- Drives the screw of a prosthetic finger from a small gearmotor, at a ratio of 1:1.
- Motor shaft: 3 mm diameter, 10 mm long from the motor's face, with a flat 1 mm from its axis.
- Mating gear: stainless steel, 20 teeth, module 0.5, pressure angle 20°, on an axis 10 mm away. Its teeth lie between 6.8 and 10 mm from the motor's face.
- Screw heads below the gears reach 6.1 mm from that face. A guard closes round the axis at 5.8 mm radius, and above at 10.4 mm.
- Up to 1,850 rpm, and 0.048 N m at stall, in both directions; greased, with water kept out.
- The motor homes against an end stop, so lost motion matters.
- 2,500 a year.

Ratio and centre distance fix the teeth: 20 of module 0.5, with an 11 mm tip circle that clears the guard by 0.3 mm.

Stall torque puts 0.048 / 0.005 ≈ 10 N on the teeth. Over a 3 mm face that is about 20 MPa at the root, so strength doesn't call for steel. Brass is quick to turn and hob, and runs well in grease against the stainless gear.

The 3 mm width sits on the last 3 mm of the shaft, 0.9 mm above the screw heads and within the mating gear's face.

The bore is D-shaped, 3.03 mm across with its flat 1.02 mm from the axis. It slips on by hand, the flat carries the torque, and a bonding compound takes up the play. The D is broached first and the teeth are hobbed on that bore, which keeps them true to the shaft. Thinning the teeth by 0.04 mm stops them binding.

CAD program (build123d, mm):

```python
"""Pinion. z = 0 is its end nearer the motor, 7 mm from the motor's face; z points away from the motor."""

import functools
import math
from build123d import *

ADD = Mode.ADD
CUT = Mode.SUBTRACT
BOTH = (1, -1)
RUN = 0.03
MODULE, GEAR_TEETH, GEAR_W, BACKLASH = 0.5, 20, 3, 0.04
SHAFT_D = 3
SHAFT_FLAT = 1
SHAFT_BORE = SHAFT_D + RUN, SHAFT_FLAT + 0.02  # the pinion slips on and is bonded; the flat drives


def polar(radius, angle):
    return radius * math.cos(math.radians(angle)), radius * math.sin(math.radians(angle))


def along_z(sketch, start, end, mode=ADD, at=Location()):
    """Extrudes a sketch in x and y."""
    extrude(at * (Plane.XY.offset(start) * sketch), end - start, dir=at.z_axis.direction, mode=mode)


@functools.cache
def gear_outline(module, teeth, backlash, helix=0):
    """Involute teeth of 20 degrees, one of them on +x."""
    pitch_r = module * teeth / 2 / math.cos(math.radians(helix))
    base_r, tip_r, root_r = pitch_r * math.cos(math.radians(20)), pitch_r + module, pitch_r - 1.25 * module
    involute = lambda r: math.tan(math.acos(base_r / r)) - math.acos(base_r / r)
    half = lambda r: math.degrees(math.pi / 2 / teeth - backlash / 2 / pitch_r + involute(pitch_r) - involute(r))
    step, foot = 360 / teeth, half(base_r) + 0.8
    with BuildSketch() as sketch:
        with BuildLine():
            for tooth in (k * step for k in range(teeth)):
                for s in BOTH:
                    Line(polar(root_r, tooth + s * foot), polar(base_r, tooth + s * half(base_r)))
                    ThreePointArc(*(polar(r, tooth + s * half(r)) for r in (base_r, pitch_r, tip_r)))
                ThreePointArc(*(polar(tip_r, tooth + s * half(tip_r)) for s in (-1, 0, 1)))
                ThreePointArc(*(polar(root_r, tooth + a) for a in (foot, step / 2, step - foot)))
        make_face()
    return sketch.sketch


def d_section(d, flat):
    with BuildSketch() as sketch:
        Circle(d / 2)
        with Locations((0, flat + d / 2)):
            Rectangle(d, d, mode=CUT)
    return sketch.sketch


with BuildPart() as pinion:
    along_z(gear_outline(MODULE, GEAR_TEETH, BACKLASH), 0, GEAR_W)
    along_z(d_section(*SHAFT_BORE), 0, GEAR_W, CUT)

result = pinion.part
```
